Needed: a stand for the laser scanner that steers an indoor delivery robot. Datum: a point on the top face of a 3 mm steel shelf, under the scanner's axis.

- Scanner: 0.19 kg, 51 mm tall, base 70 × 70 mm. Four M3 threads in its underside, at 54 × 54 mm.
- It looks out through a slot between a kerb, whose top is 46 mm above the shelf, and a ceiling at 72 mm. At least 20 mm of the scanner must show above the kerb, with 3 mm or more left under the ceiling.
- The shelf has an M4 nut on each side, 52 mm from the axis.
- Cable grommets begin 69 mm from the axis on both sides.
- The scanner must stay level over door sills.
- Dry, indoors. 2,000 a year.

The slot sets the height. A stand of 16 mm puts the scanner's top at 67 mm: 21 mm show above the kerb and 5 mm are left under the ceiling.

The scanner is screwed from below, so the screw heads need room under it. A hat section gives that: a top 70 mm long over a hollow 76 mm wide and 14 mm high, with a foot on each side. The scanner is screwed on first, then the unit goes onto the shelf with one M4 screw through each foot, which a driver reaches from above beside the scanner. The feet end 60 mm out, short of the grommets.

For 0.19 kg, 2 mm cold-rolled sheet is ample. It is laser-cut, gets four bends, and is tumbled and zinc plated.

The part in OpenSCAD (millimetres):

```openscad
// Lidar bracket.

$fn = 96;

sheet_t = 2;
lidar_stand = 16;
lidar_pitch = 54;
lidar_feet_x = 52;

eps = 0.01;

function corners(w, h, x = 0, y = 0) =
    [for (sx = [-1, 1], sy = [-1, 1]) [x + sx * w / 2, y + sy * h / 2]];

function reverse(points) = [for (i = [len(points) - 1 : -1 : 0]) points[i]];

function arc(centre, r, from, to, n = $fn / 4) =
    [for (i = [0 : n]) let (a = from + (to - from) * i / n) centre + r * [cos(a), sin(a)]];

lidar_feet = [for (sx = [-1, 1]) [sx * lidar_feet_x, 0]];

// Holes of diameter d at each of the places.
module drilled(places, d) {
    for (p = places)
        translate([p[0], p[1], -eps])
            cylinder(d = d, h = lidar_stand + 2 * eps);
}

// A strap with two feet: half its inner width, its inner height, and how far the feet reach.
// Its bends have an inner radius of t.
module top_hat(half, height, reach, width, t = sheet_t) {
    r = t + t / 2;
    x = half + t / 2;

    // One face of the sheet, at d outwards from the line through its middle.
    function side(d) = concat(
        [[reach, t / 2 + d]],
        arc([x + r, t / 2 + r], r - d, 270, 180),
        arc([x - r, height + t / 2 - r], r + d, 0, 90)
    );
    function face(d) = concat(side(d), [for (p = reverse(side(d))) [-p[0], p[1]]]);

    rotate([90, 0, 0])
        linear_extrude(width, center = true)
            polygon(concat(face(t / 2), reverse(face(-t / 2))));
}

difference() {
    top_hat(lidar_pitch / 2 + 11, lidar_stand - sheet_t, lidar_feet_x + 8, lidar_pitch + 16);
    drilled(corners(lidar_pitch, lidar_pitch), 3.4);
    drilled(lidar_feet, 4.5);
}
```
